- Closes one side of a drone's hexagonal frame, between two neighbouring arm mounts.
- Datum: top of the floor plate, middle of the wall; x runs outward from the body's centre.
- Lower M4 screws: x 122.7, y ±53.5, in a 1 mm gap between floor plate and mounts.
- Upper M4 screws: x 117.5, y ±50.5, on top of the mounts, between heights 69 and 70.
- The mounts stand skewed by 30 degrees. Measured along the arm, their flat backs lie 4 mm inward of the screws.
- Beside each end an arm's 38 mm bore opens at height 42; its lead plugs must come out past the wall.
- Radio leads pass outward at mid-height.
- Load: about 650 N end to end along the upper edge.
- Inside a closed body, -10 to 50 °C; 600 a year.

The gaps at the mounts fix the sheet at 1 mm. I use 5052-H32, which takes a 1 mm inside bend without cracking, laser-cut and bent into a channel with both flanges outward.

The upper screws lie 5 mm further in than the lower ones, so the web leans and neither bend is exactly square. The web stands 7 mm inside the screws and ends 2.5 mm past them, which clears the backs of the skewed mounts.

Beyond its bend, each flange is 12 mm wide. Across a 4.5 mm screw hole, 650 N gives 650 / 7.5 = 87 MPa, well under the alloy's yield.

A 38 mm hole in the middle passes the radio leads. A round notch, about 11 mm deep, in each end at height 41 lets the arm's plugs out. Both leave the flanges whole, where the end load runs.

CAD program (CadQuery, mm):

```python
"""Side wall. A channel from one root block to the next; z = 0 is the floor plate's top."""

import math
import cadquery as cq

ARM_ANGLES = [30, 90, 150, 210, 270, 330]
CLEAR = {2.5: 2.9, 3: 3.4, 4: 4.5}  # clearance holes
FRAME_H, SIDE_T, SIDE_BEND = 70, 1, 1
SIDE_SETBACK, SIDE_EDGE, SIDE_END = 7, 6, 2.5  # from the screws to the web, to the flange's edge and to the web's end
SIDE_HOLE, SIDE_NOTCH_R, SIDE_NOTCH, SIDE_NOTCH_Z = 38, 20, 10, 41  # the notches let an arm's plugs out of its spar
FOOT_R = 133
HEAD_R = 127
BLOCK_SCREW_Y = 15


def round_body(spots, angles=ARM_ANGLES):
    turns = [cq.Location((0, 0, 0), (0, 0, 1), angle) for angle in angles]
    return [(turn * cq.Location(cq.Vector(*spot))).toTuple()[0][:2] for turn in turns for spot in spots]


FOOT_SCREWS, HEAD_SCREWS = ([(r, side * BLOCK_SCREW_Y) for side in (1, -1)] for r in (FOOT_R, HEAD_R))
SIDE_SCREWS = [round_body(spots[:1], [-30])[0] for spots in (FOOT_SCREWS, HEAD_SCREWS)]  # lower and upper, where the wall faces +x
SIDE_CORNERS = [cq.Vector(x - SIDE_SETBACK - SIDE_T / 2, 0, z) for (x, _), z in zip(SIDE_SCREWS, (SIDE_T / 2, FRAME_H - SIDE_T / 2))]
SIDE_RISE = SIDE_CORNERS[1] - SIDE_CORNERS[0]
SIDE_WEB = cq.Plane(origin=SIDE_CORNERS[0], xDir=(0, 1, 0), normal=cq.Vector(0, 1, 0).cross(SIDE_RISE))


def side_web():
    """The web's outline, from the middle of its lower corner up."""
    high, (low_end, high_end) = SIDE_RISE.Length, [SIDE_END - y for _, y in SIDE_SCREWS]
    half = [(low_end, -3), (low_end, 3), (high_end, high - 3), (high_end, high + 3)]
    web = (
        cq.Workplane(SIDE_WEB)
        .polyline(half + [(-x, y) for x, y in reversed(half)])
        .close()
        .extrude(SIDE_SETBACK, both=True)
    )
    hole = cq.Workplane(SIDE_WEB).center(0, high / 2).circle(SIDE_HOLE / 2).extrude(2 * SIDE_SETBACK, both=True)
    notches = (
        cq.Workplane(SIDE_WEB)
        .pushPoints([(side * (high_end - SIDE_NOTCH + SIDE_NOTCH_R), SIDE_NOTCH_Z) for side in (-1, 1)])
        .circle(SIDE_NOTCH_R)
        .extrude(2 * SIDE_SETBACK, both=True)
    )
    return web.cut(hole).cut(notches)


def side_flange(x, y, z):
    """A flange from its bend outward; x is the line of its two screws, which stand y from the middle."""
    root, end = SIDE_BEND - SIDE_SETBACK, SIDE_END + abs(y)
    half = [(root, end), (SIDE_EDGE / 2, end + (SIDE_EDGE / 2 - root) * math.tan(math.radians(30))), (SIDE_EDGE, end)]
    return (
        cq.Workplane("XY", origin=(x, 0, z))
        .polyline([(px, -py) for px, py in half] + half[::-1])
        .close()
        .pushPoints([(0, y), (0, -y)])
        .circle(CLEAR[4] / 2)
        .extrude(SIDE_T)
    )


def web_x(z, side):
    """Where the web's outer (side = -1) or inner (side = 1) face stands at height z."""
    middle = SIDE_CORNERS[0].x + SIDE_RISE.x * (z - SIDE_CORNERS[0].z) / SIDE_RISE.z
    return middle + side * SIDE_T / 2 * SIDE_RISE.Length / SIDE_RISE.z


tips = [x + SIDE_BEND - SIDE_SETBACK + 1 for x, _ in SIDE_SCREWS]
outer = [(web_x(z, -1), z) for z in (0, FRAME_H)]
inner = [(web_x(z, 1), z) for z in (FRAME_H - SIDE_T, SIDE_T)]

wall = (
    cq.Workplane("XZ")
    .polyline([(tips[0], 0), *outer, (tips[1], FRAME_H), (tips[1], FRAME_H - SIDE_T), *inner, (tips[0], SIDE_T)])
    .close()
    .extrude(FRAME_H, both=True)
)
for bends, radius in ((inner, SIDE_BEND), (outer, SIDE_BEND + SIDE_T)):
    for x, z in bends:
        wall = wall.edges("|Y").edges(cq.selectors.NearestToPointSelector((x, 0, z))).fillet(radius)

wall = wall.intersect(side_web())
for (x, y), z in zip(SIDE_SCREWS, (0, FRAME_H - SIDE_T)):
    wall = wall.union(side_flange(x, y, z))

result = wall
```
